A 10.1 inch touch panel on a bedside therapy machine needs a rear housing, 300 a year, that closes against the back of a front frame 280 × 205 mm with 14 mm corner radii, whose chin, 76 mm wide, hangs 16 mm lower. Measured from the middle of that joint, the panel's body fills 240 × 162 mm to a depth of 16 mm, and its four M4 bosses, on a 75 mm square, end 27.5 mm deep; a carrier plate outside is screwed through the housing to those bosses and bears the panel's 1.1 kg. A 4 mm lead leaves at the back, 88 mm below the middle, the panel gives off 8 W, and the housing is wiped with disinfectant daily and knocked in transport.

The housing is a shallow tray, open at the front. At 300 a year vacuum forming suits it: one simple form, and ABS that stands knocks.

The sheet is 2.5 mm. With a depth of 30 mm the inside of the back lies at 27.5 mm, exactly on the panel's bosses. The carrier plate therefore clamps the wall against solid metal and cannot bow it. Four 4.5 mm holes on the 75 mm square take the screws.

The sides lean in by 4° to leave the form, and a 10 mm radius rounds the back edge, which also suits wiping. The rim follows the frame's outline, all but the chin, and is trimmed 0.1 mm short for a line of glue.

A 20 mm hole, 88 mm below the middle, passes the lead with room for it to move when the screen tilts. Eight 7 mm holes in one side wall let warm air out, but the highest is only 27 mm above the middle, and warm air stays in the 70 mm over it. Three more must be drilled in line with them, 60, 71 and 82 mm above the middle; whether all eleven are enough for 8 W is to be tested, with the temperature taken up there.

CAD program (build123d, mm):

```python
"""Screen shell, lying on its rim: origin in the middle of the joint, y up the screen, z to the back."""

import functools
import math
from build123d import *

X = Vector(1, 0, 0)
Z = Vector(0, 0, 1)
UP = (Align.CENTER, Align.CENTER, Align.MIN)
SIDES = (1, -1)
CLEAR = {3: 3.4, 4: 4.5, 5: 5.5, 6: 6.6, 8: 9, 10: 11}
WALL = 2.5
DRAFT = 4
GLUE_LINE = 0.1
SCREEN_W = 280
SCREEN_H = 205
SCREEN_R = 14
SHELL_DEEP = 30
VESA = 75


def grid(size):
    return [(a * size[0] / 2, b * size[1] / 2) for a in SIDES for b in SIDES]


def place(at, up=Z, along=None):
    """A location whose z axis is up and whose x axis is along."""
    return Plane(at, x_dir=along, z_dir=up).location


def hole(at, way, d, depth, **finish):
    return dict(at=tuple(at), along=tuple(way), d=d, depth=depth, **finish)


def drill(holes):
    for h in holes:
        with Locations(place(h["at"], h["along"])):
            Cylinder(h.get("ream", h["d"]) / 2, h["depth"], align=UP, mode=Mode.SUBTRACT)
            if "tap" in h:
                Cylinder(h["tap"] / 2, h["tap_depth"], align=UP, mode=Mode.SUBTRACT)
            if "countersink" in h:
                Cone(h["countersink"] / 2, 0, h["countersink"] / 2, align=UP, mode=Mode.SUBTRACT)


def rounded_path(points, radii):
    """A run of straights with a radius at each corner."""
    points, edges = [Vector(p) for p in points], []
    start = points[0]
    for before, corner, after, r in zip(points, points[1:], points[2:], radii):
        a, b = (before - corner).normalized(), (after - corner).normalized()
        half = math.radians(a.get_angle(b)) / 2
        first, last = (corner + v * r / math.tan(half) for v in (a, b))
        edges += [Edge.make_line(start, first), Edge.make_three_point_arc(first, corner + (a + b).normalized() * (r / math.sin(half) - r), last)]
        start = last
    return Wire(edges + [Edge.make_line(start, points[-1])])


def dome(outline, crown, edge, inset=0, skirt=0):
    """Solid of a formed cover over its rim (z = 0): drafted walls, a crown whose side view is given, and rounded edges.

    inset gives the room inside; skirt carries the walls on below the rim, so that the room cuts clean through it."""
    lean = math.radians(DRAFT)
    grow = skirt * math.tan(lean) - inset / math.cos(lean)
    rim = Face(outline.outer_wire().offset_2d(grow)) if grow else outline
    side = Face(crown.outer_wire().offset_2d(-inset)) if inset else crown
    with BuildPart() as body:
        extrude(Pos(0, 0, -skirt) * rim, crown.bounding_box().max.Y + skirt, dir=Z, taper=DRAFT)
        extrude(Plane.YZ * side, 600, both=True, mode=Mode.INTERSECT)
        top = [e for f in body.faces() if f.normal_at().Z > 0.3 for e in f.edges()]
        fillet([e for e in top if sum(e.is_same(o) for o in top) == 1], edge - inset)
    return body.part


def crown_of(points, radii=()):
    """Side view (y, z) of a cover's crown, closed far below its rim."""
    top = rounded_path(points, radii)
    a, b = Vector(points[0]), Vector(points[-1])
    corners = [b, Vector(b.X, -150), Vector(a.X, -150), a]
    return Face(Wire([*top.edges(), *(Edge.make_line(p, q) for p, q in zip(corners, corners[1:]))]))


def formed(form, seam=0):
    """Adds the shell of a formed cover; its rim is trimmed short by the seam."""
    add(form())
    add(form(WALL, 1), mode=Mode.SUBTRACT)
    if seam:
        split(bisect_by=Plane.XY.offset(seam))


SCREEN_CABLE = (0, -88)
SHELL_HOLES = [hole((x, y, SHELL_DEEP), -Z, CLEAR[4], 6) for x, y in grid((VESA, VESA))] + [hole((*SCREEN_CABLE, SHELL_DEEP), -Z, 20, 14)]
SHELL_VENTS = [hole((SCREEN_W / 2, y, 10), -X, 7, 8) for y in (-72, -61, -50, -28, -17, 5, 16, 27)]


@functools.cache
def screen_form(inset=0, skirt=0):
    with BuildSketch() as plan:
        RectangleRounded(SCREEN_W, SCREEN_H, SCREEN_R)
    return dome(plan.face(), crown_of([(-SCREEN_H, SHELL_DEEP), (SCREEN_H, SHELL_DEEP)]), 10, inset, skirt)


with BuildPart() as shell:
    formed(screen_form, GLUE_LINE)
    drill(SHELL_HOLES + SHELL_VENTS)

result = shell.part
```
